- This post stands inside a lifting deck, between a lift beam and the joist under the deck sheet.
- Beam below: 60 mm square tube with a 3 mm wall. An M6 screw comes up through its top wall and reaches 17 mm into the post. Joist above: 30 mm wide, its underside 190 mm above the beam's top.
- Lifting eye: M6, passes down through sheet and joist and reaches 17 mm into the post. Four such eyes hoist the deck, about 125 kg; allow for two taking it all.
- Two bearing plates for belt shafts are fixed to neighbouring sides, centred 74 and 146 mm above the beam. They pull sideways with up to about 150 N, and their height needs adjusting at assembly.
- Damp, outdoors under a roof.
- 40 needed each year.

Plates on two sides, at heights to be set at assembly, call for continuous slots. A length of 30 × 30 mm slot 6 extrusion in anodised 6063-T6 gives them on all four sides with no machining, and it matches the joist's width.

The post is sawn square to 190 mm, because its length sets the joist level. Its 5 mm core is tapped M6, 24 mm deep, at both ends. The lower thread takes a screw through the beam. The upper one takes the lifting eye, which also clamps sheet and joist, so the hoisting pull runs straight down the middle of the post.

If two eyes carry the deck, each takes 125 × 9.81 / 2 = 613 N. On an M6 thread's 20 mm² that is about 31 MPa.

CAD program (CadQuery, mm):

```python
"""Inner post, lying along x with the origin at mid-length. +x is up; the beam's top is at x = -95."""

import cadquery as cq

PROFILE, SLOT_W, SLOT_LIP, POST_L = 30, 6.2, 2.2, 160
CORE = 5
TAP_D, TAP_DEPTH = 6, 24

SLOT = [(SLOT_W / 2, 15), (SLOT_W / 2, 15 - SLOT_LIP), (8.25, 15 - SLOT_LIP), (8.25, 9.9), (3.75, 5.4)]
PROFILE_SIDE = [(15, 14), (14, 15), *SLOT, *[(-x, y) for x, y in reversed(SLOT)]]
OUTLINE = [
    *PROFILE_SIDE,
    *[(-y, x) for x, y in PROFILE_SIDE],
    *[(-x, -y) for x, y in PROFILE_SIDE],
    *[(y, -x) for x, y in PROFILE_SIDE],
]
INNER_POST_L = POST_L + PROFILE

result = (
    cq.Workplane("YZ")
    .polyline(OUTLINE)
    .close()
    .circle(CORE / 2)
    .extrude(INNER_POST_L / 2, both=True)
    # Tapped ends
    .faces(">X")
    .workplane(origin=(0, 0, 0))
    .hole(TAP_D, TAP_DEPTH)
    .faces("<X")
    .workplane(origin=(0, 0, 0))
    .hole(TAP_D, TAP_DEPTH)
)
```
